A 4.9 t cart is lifted by four links that fold away behind its skirts. Each link is 25.4 mm thick and hangs in a 28 mm gap between two of these lugs, on a 23.8 mm pivot pin.

Measured from the pivot: the frame's upright plate is 70.5 mm inboard, the skirt's inner face 63.6 mm outboard, and the deck's underside 142.3 mm above. All three are there to weld to. A second 23.8 mm pin, 40.6 mm outboard and 85.7 mm up, stops the link when it is swung out.

Assume only two links carry the cart. Each lug then takes 23 kN at the stop pin, pushing up and inboard, and 14 kN at the pivot, pulling outboard and down. The pins are welded in. Eight per cart make 480 a year.

With three faces to weld to, the lug can be a flat plate that fills the corner between frame, deck and skirt: 134 mm wide and 197 mm high, without bends. It is 12.7 mm S355. At the stop pin, 23 kN over 23.8 x 12.7 mm is 76 MPa of bearing pressure, and at the pivot 46 MPa.

Only 11 mm of metal remains between the stop pin's hole and the skirt. That is acceptable, as the pin pushes the other way, up into the plate, and the edge is welded to the skirt. The pivot pulls outboard and down, so I leave 43 mm of plate below its hole.

Both holes are 24.1 mm, 0.3 mm over the pins. They are laser cut together with the outline, which fixes their spacing in all 480 without drilling.

CAD program (FreeCAD, mm):

```python
"""Lifting lug. x runs outboard from the cart's middle and y up from the floor, so the pivot is at (1025, 445)."""

import FreeCAD as App
import Part
from FreeCAD import Vector

T6 = 6.35
T13 = 12.7
T19 = 19.05
WIDTH = 2200
HEIGHT = 600
SIDE_LIP = 5
UNDER = HEIGHT - T13
SKIRT_IN = WIDTH / 2 - SIDE_LIP - T6
CHEEK_X = 945
LUG_Z = 390
LUG_PIN_D = 23.812
LINK_PIVOT = Vector(1025, 445, 0)
LINK_W = 84
LINK_SWING = 120
LINK_STOP = 78

LINK_ARM = App.Placement(LINK_PIVOT, App.Rotation(Vector(0, 0, 1), LINK_SWING - 90))  # the link swung out, x toward its eye
LUG_PINS = [LINK_PIVOT, LINK_ARM.multVec(Vector(LINK_STOP, (LINK_W + LUG_PIN_D) / 2, 0))]  # pivot, and the stop that takes the sling's pull

root = CHEEK_X + T19 / 2
lug = Part.makeBox(SKIRT_IN - root, UNDER - LUG_Z, T13, Vector(root, LUG_Z, 0))
for pin in LUG_PINS:
    lug = lug.cut(Part.makeCylinder(LUG_PIN_D / 2 + 0.15, T13, pin))

result = lug
Part.show(result)
```
